An electric cylinder hangs by its rear clevis from a block on the machine frame. Design that block; 400 are needed a year. Datum: the axis of the clevis pin.

- The clevis gap is 50 mm. The ears are rounded at 16 mm radius about the pin; the clevis's base is 22 mm from the axis and 95 mm wide.
- The pin is 16 mm and runs in two plain bushes, 18 mm outside and 20 mm long.
- The machine's face is flat and parallel to the pin. It has four M8 threads, 70 mm apart across the pin and 24 mm apart along it.
- The cylinder swings at least 30 degrees each way.
- Load: 11.6 kN, push and pull, reversing.
- Splashing water and dust.

The block is an eye on a broad foot. One outline, milled through 49.6 mm of C45, gives both; zinc plating protects it. The height leaves 0.2 mm on each side in the clevis.

The eye has a 16 mm radius and an 18 mm bore for the bushes, one at each end. In pull, the two 7 mm walls carry 11,600 / (2 × 7 × 49.6) = 17 MPa.

The machine's face lies 23 mm from the axis, 7 mm beyond the clevis ears. The foot is 90 mm wide and 17 mm thick. Pull bends it beside the eye: 5,800 N × 19 mm / 2,389 mm³ = 46 MPa, with a 3 mm radius in the corner.

M8 cap screws sit in counterbores 15 mm wide and 8.6 mm deep, so no head stands up into the swing. The foot's corners then touch the clevis base first, at 36.5 degrees each way.

The model, in FreeCAD:

```python
"""Rear block."""

import math

import FreeCAD as App
import Part
from FreeCAD import Vector

AFT = Vector(0, 0, 1)
NEAR = Vector(-1, 0, 0)


def square(half_x, half_y, z):
    return [(i * half_x, j * half_y, z) for i, j in ((1, 1), (-1, 1), (-1, -1), (1, -1))]


EAR_R = 16
REAR_W, REAR_H, REAR_FOOT, REAR_REACH, REAR_BLEND = 90, 49.6, 17, 23, 3
REAR_BUSH = (16, 18, 20)
REAR_BORE = dict(spots=[Vector(0, 0, REAR_H / 2)], out=AFT, d=REAR_BUSH[1], depth=REAR_H)
REAR_FOOT_HOLES = dict(
    spots=[Vector(REAR_REACH - REAR_FOOT, y, z) for y, z, _ in square(35, 12, 0)],
    out=NEAR, d=9, depth=REAR_FOOT, sink=15, sink_depth=8.6,
)  # for ISO 4762 M8


def drill(shape, *sets):
    cutters = []
    for holes in sets:
        for spot in holes["spots"]:
            cutters.append(Part.makeCylinder(holes["d"] / 2, holes["depth"], spot, -holes["out"]))
            if "sink" in holes:
                cutters.append(Part.makeCylinder(holes["sink"] / 2, holes["sink_depth"], spot, -holes["out"]))
    return shape.cut(cutters)


def rear_block_outline(z):
    foot_x = REAR_REACH - REAR_FOOT
    blend_x, blend_y = foot_x - REAR_BLEND, EAR_R + REAR_BLEND
    k = REAR_BLEND * math.sqrt(0.5)

    def line(x1, y1, x2, y2):
        return Part.LineSegment(Vector(x1, y1, z), Vector(x2, y2, z)).toShape()

    def arc(x1, y1, x2, y2, x3, y3):
        return Part.Arc(Vector(x1, y1, z), Vector(x2, y2, z), Vector(x3, y3, z)).toShape()

    return Part.Face(Part.Wire([
        line(0, -EAR_R, blend_x, -EAR_R),
        arc(blend_x, -EAR_R, blend_x + k, -blend_y + k, foot_x, -blend_y),
        line(foot_x, -blend_y, foot_x, -REAR_W / 2),
        line(foot_x, -REAR_W / 2, REAR_REACH, -REAR_W / 2),
        line(REAR_REACH, -REAR_W / 2, REAR_REACH, REAR_W / 2),
        line(REAR_REACH, REAR_W / 2, foot_x, REAR_W / 2),
        line(foot_x, REAR_W / 2, foot_x, blend_y),
        arc(foot_x, blend_y, blend_x + k, blend_y - k, blend_x, EAR_R),
        line(blend_x, EAR_R, 0, EAR_R),
        arc(0, EAR_R, -EAR_R, 0, 0, -EAR_R),
    ]))


piece = rear_block_outline(-REAR_H / 2).extrude(Vector(0, 0, REAR_H))
piece = drill(piece, REAR_BORE, REAR_FOOT_HOLES)

result = piece.removeSplitter()
Part.show(result)
```
